- Front pane of each glowing eye of a desk robot. It must hide the single LEDs, 10 mm behind it, and pass at least 40% of their light.
- Datum: middle between the eyes, X outward, Y up, in mm.
- It lies in a cup whose outer edge is a smooth closed curve through (2.5, 0), (4.5, 13), (10, 24.5), (19, 30), (33, 28), (48, 21), (55.5, 9), (58.5, −5), (57, −18), (50, −27), (37, −30.5), (22, −28.5), (10.5, −21.5), (4, −11). The recess is drawn in 1.4 mm from that, 5 mm deep, with a ledge 1.2 mm wide.
- A black pupil, 11.5 mm across, comes through at (25, 0).
- The other eye is the mirror image.
- Sunglasses rest on the cup's rim and shouldn't touch the pane.
- 100 a year.

The light asks for a material that scatters all the way through: opal acrylic sheet. With the LEDs 10 mm behind it their spots should run together; whether 40% of the light gets out has to be measured.

Sheet 3 mm thick is stiff enough to lie on a narrow ledge and stays 2 mm below the rim, out of the sunglasses' way.

The outline follows the recess with 0.25 mm of play, so it sits 1.65 mm inside the cup's outer edge. It still covers nearly 1 mm of the ledge all round, which keeps light from escaping at the edge. The pupil's hole is 11.7 mm, 0.1 mm a side, for the same reason.

A laser cuts this free curve and the hole in one go. I leave both faces plain, without step or bevel, so the pane turned over fits the mirrored eye and one drawing serves both.

CAD program (build123d, mm):

```python
"""Diffuser."""

from build123d import *

PUSH_FIT = 0.25  # a side, between a print and what lies in it
EYE = [(2.5, 0), (4.5, 13), (10, 24.5), (19, 30), (33, 28), (48, 21), (55.5, 9), (58.5, -5), (57, -18), (50, -27), (37, -30.5), (22, -28.5), (10.5, -21.5), (4, -11)]
CUP_RIM = 1.4
DIFFUSER_T = 3
PUPIL_X = 25
PUPIL_D = 11.5


def eye_outline(inset=0, z=0):
    """The right eye's outline, drawn in by inset."""
    rim = Edge.make_spline([(x, y, z) for x, y in EYE], periodic=True)
    steps = [k / 26 for k in range(26)]
    return Face(Wire([Edge.make_spline([rim.position_at(t) + rim.tangent_at(t).cross(Vector(0, 0, 1)) * inset for t in steps], periodic=True, parameters=[*steps, 1])]))


with BuildPart() as diffuser:
    extrude(eye_outline(CUP_RIM + PUSH_FIT), amount=DIFFUSER_T, dir=(0, 0, 1))
    with Locations((PUPIL_X, 0)):
        Hole(PUPIL_D / 2 + 0.1)

result = diffuser.part
```
